Axle and hinge pin in the foot of a small walking toy. Eight go into each toy, so 16,000 are needed a year.

- It crosses a U-shaped steel channel. The walls are 0.8 mm thick, with inner faces 10 mm apart.
- Holes: 2.1 mm in the wall it enters by, 1.6 mm in the far wall.
- Between the walls turns a roller or bush, 9.6 mm long with a bore of 2.1 to 2.2 mm, or a lever 0.8 mm thick at mid-span. These must stay free, so fitting the pin may neither thicken it nor pull the walls together.
- Largest load: 26 N from the lever, across the pin.
- A cover leaves 1.2 mm outside each wall.
- It must stay in for good. Dry rooms, no maintenance.

An ordinary rivet would swell in its holes and squeeze the channel onto a roller that has only 0.4 mm of side play. This pin is a shoulder rivet with a hollow tail.

The shank is 2.0 mm and 10.8 mm long, so its shoulder lands on the inside of the far wall and keeps the walls apart. A 1.5 mm tail goes on through the 1.6 mm hole. It is bored 0.9 mm, so only a thin tube has to be rolled outward, to 2.3 mm. I expect that to take about 0.5 kN, which puts 160 MPa into the shank and does not swell it.

The lever's 26 N at mid-span gives 26 × 10.8/4/0.785 = 89 MPa.

The head is 3.2 × 0.6 mm and the rolled end 0.3 mm high, both inside the 1.2 mm. Cold heading from C10C wire suits 16,000 a year and leaves a tail that rolls without splitting. Zinc plating keeps off rust.

CAD program (build123d, mm):

```python
"""Foot pin."""

from build123d import *

STEEL = 0.8  # sheet of the frame, small wheels, levers and feet
CHANNEL_T = STEEL
CHANNEL_X = 5
PIN_D, PIN_HEAD = 2, (3.2, 0.6)  # a pin's shoulder keeps the channel's walls apart
PIN_TAIL_D, PIN_BORE, PIN_ROLL = 1.5, 0.9, (2.3, 0.3)  # its hollow tail rolls over under 0.5 kN, which is 160 MPa in the shank
ON_BASE = (Align.CENTER, Align.CENTER, Align.MIN)


def rivet_head(head):
    """A flat head under z = 0."""
    with BuildPart() as part:
        with Locations((0, 0, -head[1])):
            Cylinder(head[0] / 2, head[1], align=ON_BASE)
        fillet(part.edges().sort_by(Axis.Z)[0], 0.2)
    return part.part


PIN_SHOULDER, PIN_GRIP = CHANNEL_T + 2 * CHANNEL_X, 2 * (CHANNEL_T + CHANNEL_X)
PIN_HOLLOW = PIN_GRIP - 0.3  # floor of the hollow
PIN_BLANK = PIN_GRIP + PIN_ROLL[1] * (PIN_ROLL[0] ** 2 - PIN_BORE ** 2) / (PIN_TAIL_D ** 2 - PIN_BORE ** 2)
rolled = True

with BuildPart() as pin:
    add(rivet_head(PIN_HEAD))
    Cylinder(PIN_D / 2, PIN_SHOULDER, align=ON_BASE)
    Cylinder(PIN_TAIL_D / 2, PIN_GRIP if rolled else PIN_BLANK, align=ON_BASE)
    if rolled:
        with Locations((0, 0, PIN_GRIP)):
            Cylinder(PIN_ROLL[0] / 2, PIN_ROLL[1], align=ON_BASE)
    with Locations((0, 0, PIN_HOLLOW)):
        Cylinder(PIN_BORE / 2, PIN_BLANK, align=ON_BASE, mode=Mode.SUBTRACT)

result = pin.part
```
